- Reinforces the floor of a cryopump's radiation shield, where six screws hold it to the cold station, and helps to carry about 12 W of heat to them at 80 K.
- The shield is a copper cup of about 2 kg, 188 mm in bore, with a floor only 1.2 mm thick. This piece lies flat on the floor's inner face, which is the datum, and is joined to it for good.
- Centred on the cup's axis, the floor has a 60 mm opening for the cylinder and six 4.5 mm holes on a 79 mm circle. M4 screws pass through both pieces, each pressing with about 210 N through an 8 mm spring washer.
- Two 13 mm holes, 81 mm from the axis, must stay open.
- It works in vacuum, between 80 K and 70 °C.
- 400 pieces a year.

On its own, a 1.2 mm copper floor can dish under the screws and press poorly on the station between them. A flat ring soldered over it stiffens it. At 2 mm it makes the floor 3.2 mm thick, and (3.2/1.2)³ = 19 times as stiff, so it spreads the screws' force.

It carries heat too, so it's the same copper as the cup, which also shrinks with it on cooling. From the ring's edge in to the screws, 12 W would lose 12 × ln(70/39.5) / (2π × 500 × 0.0012) = 1.8 K in the floor alone. With the ring it's about 0.7 K.

The outside is 140 mm, which stays 4.5 mm clear of the two 13 mm holes. The 60 mm bore and the six 4.5 mm holes repeat the floor's.

Every feature is a cut through flat sheet, so the laser makes it in one go. It's nickel plated together with the cup after soldering.

The part in build123d (millimetres):

```python
"""Shield base. Soldered into the shield: it stiffens the floor, and spreads the cold."""

from math import cos, radians, sin
from build123d import *

CLEAR = {3: 3.4, 4: 4.5, 5: 5.5, 6: 6.6, 8: 9}
STATION_1_PCD = 79
PANEL_HOLE = 60
SHIELD_BASE_D, SHIELD_BASE_T = 140, 2


def polar(r, angle):
    return r * cos(radians(angle)), r * sin(radians(angle))


def circle_of(pcd, count, start=0):
    return [polar(pcd / 2, start + 360 * k / count) for k in range(count)]


STATION_1_AT = circle_of(STATION_1_PCD, 6, 30)


def disc(d, z0, z1, mode=Mode.ADD):
    with Locations((0, 0, (z0 + z1) / 2)):
        Cylinder(d / 2, abs(z1 - z0), mode=mode)


def bore(d, z0, z1, at=((0, 0),)):
    with Locations(*at):
        disc(d, z0, z1, Mode.SUBTRACT)


def section(*points):
    """A half section from radii and heights, to be revolved."""
    return Face(Wire.make_polygon([(r, 0, z) for r, z in points]))


def band(d0, d1, z0, z1, mode=Mode.ADD):
    revolve(section((d0 / 2, z0), (d1 / 2, z0), (d1 / 2, z1), (d0 / 2, z1)), Axis.Z, mode=mode)


with BuildPart() as base:
    band(PANEL_HOLE, SHIELD_BASE_D, 0, SHIELD_BASE_T)
    bore(CLEAR[4], 0, SHIELD_BASE_T, STATION_1_AT)

result = base.part
```
